- Job: carry one side of a camera robot's carriage plate on a rail slider, high enough for an energy chain's loop to pass under the plate.
- Datum: centre of the slider's top face; y runs along the rail.
- Slider: face 80 x 400 mm, with sixteen M6 threads 15 mm deep at x = ±32 and y = ±60, ±100, ±140 and ±180.
- Carriage plate: underside 85 mm above the datum. M8 screws come down through it at x = 0 and y = -160, 0 and 160, and reach 14 mm below its underside.
- The slider's screws are tightened from above, before the plate goes on.
- Load: 1.2 kN down or 0.3 kN up, and up to 1.5 kN along the rail.
- Dry studio; 200 a year.

The two faces and the height are given; what remains is the section between them. An I-shape does it with 2,930 mm² where a solid 80 x 85 bar has 6,800. At 200 pieces of 400 mm, 80 m of profile a year justify a simple die, so the riser is extruded in 6063, sawn and drilled.

The foot is 80 mm wide, like the slider, and 14 thick. The top flange is only 48 mm wide: its edge lies at x = 24, and the M6 heads begin at x = 27, so a key reaches all sixteen from straight above.

The web is 20 mm thick. The load needs far less (1.2 kN on 8,000 mm² is 0.15 MPa), but the M8 threads run 16.5 mm deep, through the 14 mm flange into the web, and keep 6 mm of metal on each side there. The die breaks the outer corners by 0.5 mm.

The model, in CadQuery:

```python
"""Riser."""

import cadquery as cq

PITCH = {2: 0.4, 3: 0.5, 4: 0.7, 5: 0.8, 6: 1, 8: 1.25}
CLEARANCE = {2: 2.4, 3: 3.4, 4: 4.5, 5: 5.5, 6: 6.6, 8: 9}
BEAM_W = 80
SLIDER_L = 400
RISER_H, RISER_TOP, RISER_WEB, RISER_FLANGE = 85, 48, 20, 14
RISER_EDGE = 0.5  # the die breaks the profile's outer corners
RISER_FOOT_SPAN, RISER_FOOT_SCREWS, RISER_TOP_SCREWS = 64, (60, 100, 140, 180), (-160, 0, 160)


def thread_depths(m, engaged):
    """Depth of the thread and of the core hole for a screw that goes in so far."""
    return [engaged + turns * PITCH[m] for turns in (2, 4)]


def tapped(m, engaged):
    """A blind tapped hole, downward from z = 0."""
    thread, core = thread_depths(m, engaged)
    r = round(m - PITCH[m], 1) / 2
    return (
        cq.Workplane("XZ")
        .polyline([(0, 0), (m / 2, 0), (m / 2, -thread), (r, -thread), (r, -core), (0, -core - 0.6 * r)])
        .close()
        .revolve(360, (0, 0, 0), (0, 1, 0))
    )


def riser_outline():
    foot, head = ([(x - RISER_EDGE, z), (x, z + RISER_EDGE), (x, z + RISER_FLANGE - RISER_EDGE), (x - RISER_EDGE, z + RISER_FLANGE)]
                  for x, z in ((BEAM_W / 2, 0), (RISER_TOP / 2, RISER_H - RISER_FLANGE)))
    half = [*foot, (RISER_WEB / 2, RISER_FLANGE), (RISER_WEB / 2, RISER_H - RISER_FLANGE), *head]
    return half + [(-x, z) for x, z in half[::-1]]


RISER_FEET = [(a * RISER_FOOT_SPAN / 2, b * y) for a in (-1, 1) for b in (-1, 1) for y in RISER_FOOT_SCREWS]

riser = (
    cq.Workplane("XZ")
    .polyline(riser_outline())
    .close()
    .extrude(SLIDER_L / 2, both=True)
    .copyWorkplane(cq.Workplane("XY", origin=(0, 0, RISER_FLANGE)))
    .pushPoints(RISER_FEET)
    .hole(CLEARANCE[6])
)
for y in RISER_TOP_SCREWS:
    riser = riser.cut(tapped(8, 14).translate((0, y, RISER_H)))

result = riser
```
